A robot's main cable bundle runs up beside the gas spring of its lower arm. This part holds the bundle there and swings with the spring's upper eye.

Datum: the eye's axis, on the outer face of the eye's cap. "Up" is along the spring, away from its cylinder.

- The cap is held by six M6 screws on a 92 circle, the first one straight to the side. Some of them may also hold this part; the rest must stay within reach.
- Two pipe saddles, each with two M6 screws 86 apart across the bundle. Their middles lie 35 to the side, one 85 above the axis and one 395 below.
- The spring's cylinder, 110 across, runs down parallel to the cap's face with its axis 63 behind it. It slides past and must not be touched.
- Cable pull: about 100 N at either saddle, in any direction.
- Indoor air with splashes.

The lower saddle hangs 355 mm below the lowest fixing screw. A flat 6 mm strip 84 wide, pulled square to its face with 100 N, would give by about 5 mm there. So the long outer edge is bent over into a lip 540 mm long, reaching 32 mm behind the sheet. The lip points inward beside the cylinder, about 50 mm clear of it, and leaves the outer face flat for saddles and cables. The sheet itself passes 8 mm in front of the cylinder.

Laser-cut and bent S235 does this in one piece. At 6 mm it takes the M6 saddle threads without nuts.

Three of the cap's screws, those on the saddles' side, also hold the rail. Beside the cap the plate is cut back to leave the other three free. It widens again at both ends to carry the saddle feet. Powder coating keeps off rust.

CAD program (CadQuery, mm):

```python
"""Cable rail."""

import math
import cadquery as cq


def circle_of(r, count, first=0.0, step=None, about=(0, 0)):
    """Points on a bolt circle."""
    turns = [math.radians(first + k * (step or 360 / count)) for k in range(count)]
    return [(about[0] + r * math.cos(a), about[1] + r * math.sin(a)) for a in turns]


SHEET, THICK, HEAVY = 4, 6, 10
BEND_R = {SHEET: 4, THICK: 8, HEAVY: 16}
CLEARANCE = {3: 3.4, 4: 4.5, 5: 5.5, 6: 6.6, 8: 9, 10: 11, 12: 13.5, 16: 17.5, 20: 22}
CAP_SCREWS = circle_of(46, 6)
SADDLE_SPAN = 86
RAIL_CLAMPS = [(35, 85), (35, -395)]


def shifted(points, by):
    return [(p[0] + by[0], p[1] + by[1]) for p in points]


SADDLE_HOLES = [(-SADDLE_SPAN / 2, 0), (SADDLE_SPAN / 2, 0)]
RAIL_SCREWS = [p for p in CAP_SCREWS if p[0] > 0]

# Flat plate: the two corners on the fold stay sharp, the waist's lower corners are wide
plate = (
    cq.Workplane("XY")
    .polyline([(92, -440), (92, 100), (80, 125), (-20, 125), (-20, 68), (8, 50), (8, -70), (-20, -130), (-20, -462), (80, -462)])
    .close()
    .extrude(THICK)
    .edges("|Z")
    .filter(lambda e: e.Center().x < 91 and not -131 < e.Center().y < -69)
    .fillet(8)
    .edges("|Z")
    .edges(cq.selectors.BoxSelector((-21, -131, -1), (9, -69, THICK + 1)))
    .fillet(20)
)
plate = (
    plate.faces(">Z").workplane(origin=(0, 0, THICK))
    .pushPoints(RAIL_SCREWS)
    .hole(CLEARANCE[6])
)
plate = (
    plate.faces(">Z").workplane(origin=(0, 0, THICK))
    .pushPoints([p for at in RAIL_CLAMPS for p in shifted(SADDLE_HOLES, at)])
    .hole(6)
)

# Flange, folded down along the plate's edge
inner = BEND_R[THICK]
outer = inner + THICK
diagonal = math.sqrt(0.5)
flange = (
    cq.Workplane("XZ", origin=(92, 100, 0))
    .moveTo(0, 0)
    .lineTo(0, THICK)
    .threePointArc((outer * diagonal, outer * diagonal - inner), (outer, -inner))
    .lineTo(outer, -inner - 24)
    .lineTo(inner, -inner - 24)
    .lineTo(inner, -inner)
    .threePointArc((inner * diagonal, inner * diagonal - inner), (0, 0))
    .close()
    .extrude(540)
    .edges("|X")
    .edges("<Z")
    .fillet(6)
)

result = plate.union(flange)
```
